Operators stop, start and read a warehouse robot at this panel, which closes an opening in its plastic shell.

Positions from the opening's centre, x right and y up:
- Opening 176 x 88 mm; flat shell around it. M4 nuts behind the shell at x = ±96, y = 32 and −36.
- Display: visible area 76 x 27 mm centred at (−3, −2), flush from behind; M3 threads 93 x 55 mm apart round the same centre.
- Emergency stop for a 22 mm hole at (69, −16).
- Push buttons with 10 mm threads at (−72, 34), (−72, −35) and (68, 22).
- 5 mm lamps at (−72, 6) and (−72, −8).
- The stop may be struck with 150 N.
- The panel comes off from outside for service. Dust and wiping.
- 400 a year.

Everything here is a hole in a flat face, so one laser-cut blank does the job, with no bends. It is 2.28 mm 5052, tumbled to take off the sharp edges and powder coated.

The blow on the stop button settles the thickness. Take a strip 88 mm long beside the display's window, 30 mm wide after the hole is deducted: 150 x 88/4 = 3,300 N·mm over 26 mm³ gives 127 MPa, under the sheet's yield of about 190.

At 206 x 100 mm the panel overlaps the opening by 15 mm at the ends and 6 mm above and below, so the shell backs it all round. Four 4.5 mm holes meet the shell's nuts, and it comes off from the front.

The display's window is 1 mm longer and 1 mm higher than the visible area. The stop gets 22.3 mm and the buttons 10.2 mm, for easy entry.

The lamp holes are cut at 5.3 mm, because the powder coat takes about 0.15 mm off them. Holes of 5 mm, the lamps' own size, would end at 4.85 mm and the lamps wouldn't go in; these end at 5.15 mm, and the lamps' 5.8 mm collars still stop behind them.

The model, in FreeCAD:

```python
"""Control panel."""

import FreeCAD as App
import Part
from FreeCAD import Vector


def corners(x, y, about=(0, 0)):
    return [(about[0] + sx * x, about[1] + sy * y) for sx, sy in ((1, 1), (-1, 1), (-1, -1), (1, -1))]


THIN = 2.28
CLEAR = {3: 3.4, 4: 4.5, 5: 5.5, 6: 6.6, 8: 9, 10: 11}
PANEL_W = 206
PANEL_H = 100
PANEL_SCREWS = corners(96, 34, (0, -2))
DISPLAY, DISPLAY_AT = (76, 27), (-3, -2)
DISPLAY_SCREWS = corners(46.5, 27.5, DISPLAY_AT)  # the 2004 module: board 98 x 60, holes 93 x 55
STOP_AT, STOP_HOLE = (69, -16), 22.3
BUTTONS, BUTTON_HOLE = [(-72, 34), (-72, -35), (68, 22)], 10.2
LAMPS, LAMP_HOLE = [(-72, 6), (-72, -8)], 5.3  # the powder coat leaves 5.15 for a 5 mm lamp


def holes(points, d):
    """Holes right through."""
    return [Part.makeCylinder(d / 2, THIN + 2, Vector(x, y, -1)) for x, y in points]


def slab(length, width, low, high, radius, at=(0, 0)):
    box = Part.makeBox(length, width, high - low, Vector(at[0] - length / 2, at[1] - width / 2, low))
    upright = [e for e in box.Edges if e.BoundBox.ZLength > (high - low) / 2]
    return box.makeFillet(radius, upright)


def panel_blank():
    panel = slab(PANEL_W, PANEL_H, 0, THIN, 6)
    return panel.cut(holes(PANEL_SCREWS, CLEAR[4]))


panel = panel_blank()
panel = panel.cut(slab(DISPLAY[0] + 1, DISPLAY[1] + 1, 0, THIN, 1, DISPLAY_AT))
panel = panel.cut(
    holes(DISPLAY_SCREWS, CLEAR[3])
    + holes([STOP_AT], STOP_HOLE)
    + holes(BUTTONS, BUTTON_HOLE)
    + holes(LAMPS, LAMP_HOLE)
)

result = panel
Part.show(result)
```
